The robot needs a soft tail that a pet can bat and an owner will certainly lift it by. Datum: the top of the back panel, at the centre of the anchor's slot; y to the rear, z up.

- The panel is flat to y = 6, then rounds over and falls steeply. Its slot, 3.4 across by 11.4 along, must be hidden.
- A nylon anchor, 3 mm thick, stands on the centre plane. Above the slot it runs from y = -7 to 16.5, at most 3.7 high, and dips to z = -3 behind the panel's edge. A 3 mm hole crosses it at y = 13.3, z = 0.3. The tail must never leave it.
- Room: up to z = 87 and y = 74.

Worst load: 26 N upward, from a jerked lift. Indoors, with saliva, claws and wiping. 30,000 a year.

The tail must bend under a paw and still carry 26 N. Silicone does both and stands saliva and cleaning. It is pressed in a heated mould over the anchor, so nothing has to be glued.

Silicone fills the anchor's 3 mm hole and would have to shear on both sides of it: 26 N / 14.1 mm² = 1.8 MPa, before any help from the rest of the anchor. A pull test must confirm it.

Apart from the flat foot every cross-section is round, so the mould parts on the centre plane and both halves release. The tail is solid, since a hollow would need a core and an opening.

The root lies on the panel with a flat about 20 mm long and up to 11.5 wide, which hides the slot. Behind y = 8.1 the underside slopes down, clear of the panel's edge. From there the tail curls up to about 65 mm and thickens from 5.2 to 9.9 mm radius, so it ends in a blunt ball.

CAD program (CadQuery, mm):

```python
"""Tail."""

import math
import cadquery as cq

BARB = 0.7
BARB_LENGTH = 2.4
LEG = 1.2
PANEL_TOP_REAR = 61.5
TAIL_Y = 54
TAIL_SPINE = [(-6.5, -0.8, 5.2), (7.5, -0.8, 5.8), (22.5, 0, 6.6), (33, 6.5, 7.4), (37.5, 20, 7.9), (37, 33.5, 8.3), (29, 47, 9), (21, 52.6, 9.4)]  # y, z, radius
TAIL_BALL = (12.5, 55.6, 9.9)
STEM_T, STEM_W, STEM_DEPTH = 3, 11, 8.5


def make_tail_stem():
    """A short anchor in the tail's root, whose two legs snap under the panel's socket"""
    w, catch = STEM_W / 2, -STEM_DEPTH
    leg = [(w, 0), (w, catch), (w + BARB, catch), (w + BARB, catch - 0.4), (w - 0.4, catch - BARB_LENGTH), (w - LEG, catch - BARB_LENGTH), (w - LEG, -1.5), (w - LEG - 1.5, -1.5), (w - LEG - 1.5, catch + 1)]
    arm = [(-w - 1.5, 0), (-w - 1.5, 2.6), (4, 3.7), (15.5, 3.7), (16.5, 2.7), (16.5, -2), (15.5, -3), (10.5, -3), (9, 0)]
    return (
        cq.Workplane("YZ")
        .polyline([*leg, *((-y, z) for y, z in leg[::-1]), *arm])
        .close()
        .moveTo(13.3, 0.3)
        .circle(1.5)
        .extrude(STEM_T / 2, both=True)
    )


def tail_form():
    """The tail from outside, with the flat on which it lies."""
    (y0, z0, r0), (yb, zb, rb) = TAIL_SPINE[0], TAIL_BALL
    root = [(y0 - r0 * math.sin(a), z0, r0 * math.cos(a)) for a in map(math.radians, (84, 65, 35))]
    way = (cq.Vector(0, yb, zb) - cq.Vector(0, *TAIL_SPINE[-1][:2])).normalized()
    tip = [(yb + way.y * rb * math.sin(a), zb + way.z * rb * math.sin(a), rb * math.cos(a)) for a in map(math.radians, (0, 25, 50, 70, 86))]
    rows = root + TAIL_SPINE + tip
    centres = [cq.Vector(0, y, z) for y, z, r in rows]
    ways = [cq.Vector(0, 1, 0)]
    for before, c, after in zip(centres, centres[1:], centres[2:]):
        ways.append((after - c).normalized() + (c - before).normalized())
    ways.append(way)

    sections = [
        cq.Workplane(cq.Plane(c, cq.Vector(1, 0, 0).cross(w), w)).circle(r).val()
        for (y, z, r), c, w in zip(rows, centres, ways)
    ]
    seat = (
        cq.Workplane("YZ")
        .polyline([(-20, 0), (PANEL_TOP_REAR - TAIL_Y + 0.6, 0), (PANEL_TOP_REAR - TAIL_Y + 3, -10), (-20, -10)])
        .close()
        .extrude(10, both=True)
    )
    return cq.Workplane(obj=cq.Solid.makeLoft(sections)).cut(seat)


result = tail_form().cut(make_tail_stem())
```
